The welding torch bolts to this piece at the end of the robot's wrist. Torches are changed often, in spatter and grinding dust.

The spin reducer's output face is the datum. The output is a round boss of 58 that stands 6 proud of the reducer's fixed flange, which is 80 across. Six M4 screw heads, 7 across, stand 4 proud of that flange on a 70 circle, and this piece turns over them. The output offers eight M4 threads on a 50 circle, starting at 22.5°, and a 4 mm pin hole on the same circle at 180°. The tool face must lie 10 in front. It follows ISO 9409-1-40-4-M6: four M6 on a 40 circle at 45°, a 6 mm pin hole at 0°, and a 25 mm recess 6 deep. The hand behind the reducer has a reamed 5 mm hole in its side at 90°, 36 behind the output face. At the zero of the last axis a like hole in this piece must line up with it, 40 further forward, for a gauge with two pins.

The torch weighs 6 kg, with its centre 60 ahead of the tool face and 60 off axis. The wrist can turn it with 34 N m and bend it with 51 N m. Dirt should not get straight at the reducer's output seal. Two hundred a year will do.

Frequent torch changes wear threads and pin holes, so I choose steel C45 rather than aluminium, turned from both ends and blackened.

The disc is 84 across and 10 thick between output and tool face. At the rear, a register of 58, 1.5 deep, slips over the output and centres the flange. Outside it, a skirt bored to 81 reaches 8 mm back and laps the reducer's fixed flange by 2 mm, with a gap of 0.5 mm all round. A skirt that reaches only 5 mm back stops spatter from the front, but it ends 1 mm short of the fixed flange, and from the side spatter can fly straight through that slot at the seal. The lap closes that straight way.

Two bolt patterns share the face. The M4 heads sink into counterbores 5 deep on the 50 circle, and the M6 threads lie between them on 40. About 3 mm of steel is left between each pair. The M6 threads go right through, so they have the full 10 mm.

The tool's holes and the pin holes are cut in one set-up, so the torch's angle follows the reducer's. A reamed 5 mm hole in the rim marks zero.

The model, in build123d:

```python
"""Tool flange. z runs toward the tool from the wrist's centre: the reducer's output face is at 98, the tool face at 108."""

import math
from dataclasses import dataclass
from build123d import *

HAND_L = 108
LEAD = 0.5
ZERO_D, ZERO_DEPTH = 5, 5  # a pair of reamed holes lines up at the zero of each axis, and a gauge with two pins bridges it
PITCH = {3: 0.5, 4: 0.7, 5: 0.8, 6: 1, 8: 1.25, 12: 1.75, 16: 1.5, 23: 1}
CLEARANCE = {3: 3.4, 4: 4.5, 5: 5.5, 6: 6.6, 8: 9, 12: 13.5, 16: 18}
COUNTERBORE = {4: 8, 5: 10, 6: 11, 8: 14, 12: 20}
SPIN_T = 8
SPIN_OUT = 58
SPIN_FACE = 14
SPIN_OUT_PCD = 50
HAND_NECK = 84
FLANGE_D, FLANGE_SKIRT, FLANGE_RELIEF, FLANGE_DOWEL, SPIN_ZERO = 84, 81, 30, 4, (62, 102)
FLANGE_PCD, FLANGE_RECESS, FLANGE_PIN = 40, (25, 6), 6  # ISO 9409-1-40-4-M6
TO_Y = Rot(-90, 0, 0)


def circle(frame, pcd, count, start=0):
    """Places on a bolt circle."""
    return [frame * Rot(0, 0, start + 360 * k / count) * Pos(pcd / 2, 0, 0) for k in range(count)]


def chamfered(profile):
    """Corners (r, z) of a half section; a third number chamfers that corner."""
    out = []
    for before, here, after in zip(profile[-1:] + profile, profile, profile[1:] + profile[:1]):
        if len(here) == 2:
            out.append(here)
            continue
        for other in (before, after):
            share = here[2] / math.dist(here[:2], other[:2])
            out.append((here[0] + (other[0] - here[0]) * share, here[1] + (other[1] - here[1]) * share))
    return out


def half_section(profile, axis=Axis.Z):
    """The sketch to revolve about z, or about x."""
    return Face(Wire.make_polygon([(r, 0, z) if axis == Axis.Z else (z, 0, r) for r, z in chamfered(profile)]))


@dataclass
class Holes:
    """A pattern of like holes. Each place lies at the mouth, with z pointing out of the metal."""
    places: list
    d: float
    depth: float
    through: bool = True
    thread: int = 0
    tapped: float = 0
    sink: float = 0
    sunk: float = 0
    reamed: bool = False
    cone: float = 0

    def cutter(self):
        profile = [(0, 0)] + ([(self.sink / 2, 0), (self.sink / 2, -self.sunk)] if self.sunk else [])
        if self.thread:
            profile += [(self.thread / 2, -self.sunk), (self.thread / 2, -self.tapped)]
        if self.cone:
            profile.append((self.cone / 2, 0))
        if self.tapped < self.depth:
            profile += [(self.d / 2, (self.d - self.cone) / 2 if self.cone else -(self.tapped or self.sunk)), (self.d / 2, -self.depth)]
        profile.append((0, -self.depth - (0 if self.through else 0.3 * self.d)))
        return Solid.revolve(half_section(profile), 360, Axis.Z)

    def seats(self, frame=Location(), above=0):
        """Where the heads of the screws bear."""
        return [frame * place * Pos(0, 0, above - self.sunk) for place in self.places]


def tapped(places, thread, length, through=False, **spot_face):
    core = round(thread - PITCH[thread] + 0.01, 1)
    return Holes(places, core, length if through else length + 3 * PITCH[thread], through, thread, length, **spot_face)


def clear(places, screw, depth, sunk=0):
    return Holes(places, CLEARANCE[screw], depth, sink=COUNTERBORE[screw] if sunk else 0, sunk=sunk)


def reamed(places, d, depth, through=False):
    return Holes(places, d, depth, through, reamed=True)


def zero_hole(place):
    return reamed([place], ZERO_D, ZERO_DEPTH)


def drill(*patterns):
    """Cuts hole patterns into the part that is being built."""
    for holes in patterns:
        cutter = holes.cutter()
        add([cutter.moved(place) for place in holes.places], mode=Mode.SUBTRACT)


def turned(profile, *patterns):
    """A piece that is one revolved section with its holes."""
    with BuildPart() as piece:
        revolve(half_section(profile), Axis.Z)
        drill(*patterns)
    return piece.part


FLANGE_SEAT, SKIRT_END = HAND_NECK + SPIN_FACE, HAND_NECK + SPIN_T - 2  # the skirt laps the reducer's fixed flange by 2
FLANGE = [(0, FLANGE_SEAT + LEAD), (FLANGE_RELIEF / 2, FLANGE_SEAT + LEAD), (FLANGE_RELIEF / 2, FLANGE_SEAT), (SPIN_OUT / 2, FLANGE_SEAT), (SPIN_OUT / 2, FLANGE_SEAT - 1.5, 0.3),
          (FLANGE_SKIRT / 2, FLANGE_SEAT - 1.5), (FLANGE_SKIRT / 2, SKIRT_END), (FLANGE_D / 2, SKIRT_END, LEAD), (FLANGE_D / 2, HAND_L, 1), (FLANGE_RECESS[0] / 2, HAND_L, LEAD),
          (FLANGE_RECESS[0] / 2, HAND_L - FLANGE_RECESS[1]), (0, HAND_L - FLANGE_RECESS[1])]
FLANGE_SCREWS, FLANGE_DOWEL_AT, TOOL_FACE = circle(Location(), SPIN_OUT_PCD, 8, 22.5), Pos(-SPIN_OUT_PCD / 2, 0, 0), Pos(0, 0, HAND_L)
FLANGE_SCREW_HOLES = clear([TOOL_FACE * p for p in FLANGE_SCREWS], 4, HAND_L - FLANGE_SEAT, 5)
FLANGE_HOLES = [FLANGE_SCREW_HOLES, tapped(circle(TOOL_FACE, FLANGE_PCD, 4, 45), 6, HAND_L - FLANGE_SEAT, True),
                reamed(circle(TOOL_FACE, FLANGE_PCD, 1), FLANGE_PIN, HAND_L - FLANGE_SEAT, True), reamed([TOOL_FACE * FLANGE_DOWEL_AT], FLANGE_DOWEL, HAND_L - FLANGE_SEAT, True)]
FLANGE_MARK = zero_hole(Pos(0, FLANGE_D / 2, SPIN_ZERO[1]) * TO_Y)

result = turned(FLANGE, *FLANGE_HOLES, FLANGE_MARK)
```
